- One gear for three places in a rotary table: on both servo motors and on one worm. We need 900 a year.
- Motor shafts: 19 mm, ending 35 mm from the motor's face, with a 6 × 6 × 16 key.
- Worm: 18.99 mm end with the same key. The gear sits against a ball bearing whose inner ring is 27 mm across.
- First mate: a 25-tooth gear, module 1.5, 20 degrees, 37.5 mm away. Its teeth lie 23 to 35 mm from the motor's face, and 10 to 22 mm from the worm's bearing. Ratio 1:1.
- Second mate: a 50-tooth gear, 56.25 mm away, with teeth 25 to 37 mm from the other motor's face. Ratio 1:2. It sits on the tilt worm.
- Worm setting: each worm, with its gear, can be moved from these places by up to 1.5 mm toward its holder, which is away from the motor, or 2.5 mm the other way.
- Free diameter: 42 mm at the worm, 43 mm at the motors.
- Load: 2.4 N m at up to 2,500 rpm, both ways, in closed gear rooms.
- The shop has a standard module 1.5 hob but can't grind teeth.

With 25 teeth of module 1.5, the pitch diameter is 37.5 mm and suits both centre distances. The tip diameter of 40.5 mm fits even the 42 mm bore at the worm.

The teeth are 12 mm wide, at one end of a 22 mm length. The hub faces the motor or the worm's bearing, so one part lines up in all three places. The least overlap is 8.5 mm, with the tilt worm set 1.5 mm toward its holder. The tooth force is 2.4 / 0.01875 = 128 N, and the root sees about 128 / (8.5 × 1.5 × 0.34) = 30 MPa.

A 26 mm boss, 1 mm high, touches only the bearing's inner ring. The key takes the torque, and an M5 set screw in the 32 mm hub stops the gear from sliding. The keyway lies under a tooth, where the rim is thickest. In the boss, though, only 13 - 12.3 = 0.7 mm of steel would be left over the keyway, and 0.2 mm or less at the chamfered face. Once nitrided, that sliver could chip off beside the bearing. So the keyway is open through the boss: a slot 6 mm wide and 1 mm deep runs from the bore out to the boss's rim, and is cut before nitriding.

31CrMoV9 is hobbed to size and then nitrided. That gives hard flanks with little distortion, so they need no grinding. Each tooth gap is cut 0.06 mm wider than half the pitch for backlash. The bore is ground.

CAD program (build123d, mm):

```python
"""Pinion. z runs from the boss to the teeth; z = 0 lies on the worm's bearing, or 13 mm from the motor's face."""

import math
from build123d import *


class Holes:
    """A pattern of holes into a plane. sink: a counterbore's diameter and depth."""

    def __init__(self, plane, points, d, depth, kind="drill", sink=(0, 0)):
        self.plane, self.points, self.d, self.depth, self.kind, self.sink = plane, points, d, depth, kind, sink

PITCH = {3: 0.5, 4: 0.7, 5: 0.8, 6: 1, 8: 1.25, 10: 1.5, 13.16: 1.337, 18: 1.5}
TAP_DRILL = {3: 2.5, 4: 3.3, 5: 4.2, 6: 5, 8: 6.8, 10: 8.5, 13.16: 11.8, 18: 16.5}
EDGE = 0.5
DOWN = (Align.CENTER, Align.CENTER, Align.MAX)


def top(z):
    return Plane.XY.offset(z)


BACK = 72
CYLINDER_END = 57.5
SHAFT_END = 79.5
PRESSURE_ANGLE = 20
SPUR_MODULE, PINION_TEETH, GEAR_TEETH, BACKLASH = 1.5, 25, 50, 0.06
SHAFT_D = 19
KEY = (16, 6, 6)
KEYWAY_TOP = 12.3
GEAR_LENGTH = 22
TEETH_FROM = 10
MOTOR_SEAT = 12
PINION, TILT_GEAR = [([(26, 0, 1), (32, 1, TEETH_FROM), (SPUR_MODULE * (n + 2), TEETH_FROM, GEAR_LENGTH)], [(SHAFT_D, 0, GEAR_LENGTH)]) for n in (PINION_TEETH, GEAR_TEETH)]
CHAMFERS = {(150, CYLINDER_END): (2.5, 152), (152, BACK): (2, 153.5), (70, 64): (2.5, 72), (55, SHAFT_END): (4, 51), (55, 66): (2.5, 53), (70, 10.8): (0.1, 70.2), (74, MOTOR_SEAT): (0.1, 74.2)}
SET_TAP = Holes(Plane((0, 16, 5.5), x_dir=(1, 0, 0), z_dir=(0, 1, 0)), [(0, 0)], 5, 8, "tap")


def spots(holes, at=Location(), lift=0):
    """Where a screw's head bears in each hole of a pattern."""
    return [at * holes.plane.location * Pos(u, v, lift - holes.sink[1]) for u, v in holes.points]


def outline(steps, side=1):
    """Points (r, z) along an outside (1) or a bore (-1), with the edges that stand out chamfered."""
    points = []
    for k, (d, a, b) in enumerate(steps):
        for z, way, other in ((a, 1, steps[k - 1:k]), (b, -1, steps[k + 1:k + 2])):
            proud = not other or side * (d - other[0][0]) > 2.5 * EDGE
            length, edge = CHAMFERS.get((round(d), z), (EDGE, d - 2 * side * EDGE))
            points += [(edge / 2, z), (d / 2, z + way * length)][::way] if proud else [(d / 2, z)]
    return list(dict.fromkeys(points))


def turn(outside, inside, grooves=()):
    start, end = outside[0][1], outside[-1][2]
    bore = outline(inside, -1) or [(0, start), (0, end)]
    if bore[-1][1] < end:
        bore[-2:] = [(inside[-1][0] / 2, inside[-1][2]), (0, inside[-1][2]), (0, end)]
    with BuildSketch(Plane.XZ) as section:
        Polygon(*outline(outside), *bore[::-1], align=None)
        for d, a, b in grooves:
            with Locations((d / 2, a)):
                Rectangle(5, b - a, align=Align.MIN, mode=Mode.SUBTRACT)
    revolve(section.sketch.faces(), Axis.Z)


def drill(*patterns):
    for h in patterns:
        with Locations(*spots(h, lift=h.sink[1])):
            Cylinder(h.d / 2, h.depth, align=DOWN, mode=Mode.SUBTRACT)
            if h.kind == "tap":
                Cylinder(TAP_DRILL[h.d] / 2, h.depth + 2 * PITCH[h.d], align=DOWN, mode=Mode.SUBTRACT)
            if h.sink[0]:
                Cylinder(h.sink[0] / 2, h.sink[1], align=DOWN, mode=Mode.SUBTRACT)


def hob(module, teeth, a, b):
    """Involute gaps from z = a to b; a tooth stands on +x."""
    r, pressure = module * teeth / 2, math.radians(PRESSURE_ANGLE)
    base, root = r * math.cos(pressure), r - 1.25 * module

    def flank(radius):
        roll = math.acos(min(base / radius, 1))
        half = math.pi / teeth / 2 + BACKLASH / r / 2 + math.tan(roll) - roll - math.tan(pressure) + pressure
        return radius * math.cos(half), radius * math.sin(half)

    with BuildSketch() as gap:
        with BuildLine():
            side = Spline([flank(r + k * module) for k in (-0.7, -0.4, 0, 0.5, 1.1)])
            Polyline((root, 0), flank(root), side @ 0)
            Line(side @ 1, (r + 2 * module, 0))
            mirror(about=Plane.XZ)
        make_face()
    cutter = extrude(top(a) * gap.sketch, b - a, dir=(0, 0, 1), mode=Mode.PRIVATE)
    with PolarLocations(0, teeth, 180 / teeth):
        add(cutter, mode=Mode.SUBTRACT)


def keyed_gear(steps, teeth, *patterns):
    with BuildPart() as gear:
        turn(*steps)
        hob(SPUR_MODULE, teeth, TEETH_FROM, GEAR_LENGTH)
        Box(KEYWAY_TOP, KEY[1], GEAR_LENGTH, align=(Align.MIN, Align.CENTER, Align.MIN), mode=Mode.SUBTRACT)
        boss_d, _, boss_height = steps[0][0]
        Box(boss_d, KEY[1], boss_height, align=(Align.MIN, Align.CENTER, Align.MIN), mode=Mode.SUBTRACT)  # opens the keyway through the boss, where only a sliver would cover it
        drill(*patterns)
    return gear.part


result = keyed_gear(PINION, PINION_TEETH, SET_TAP)
```
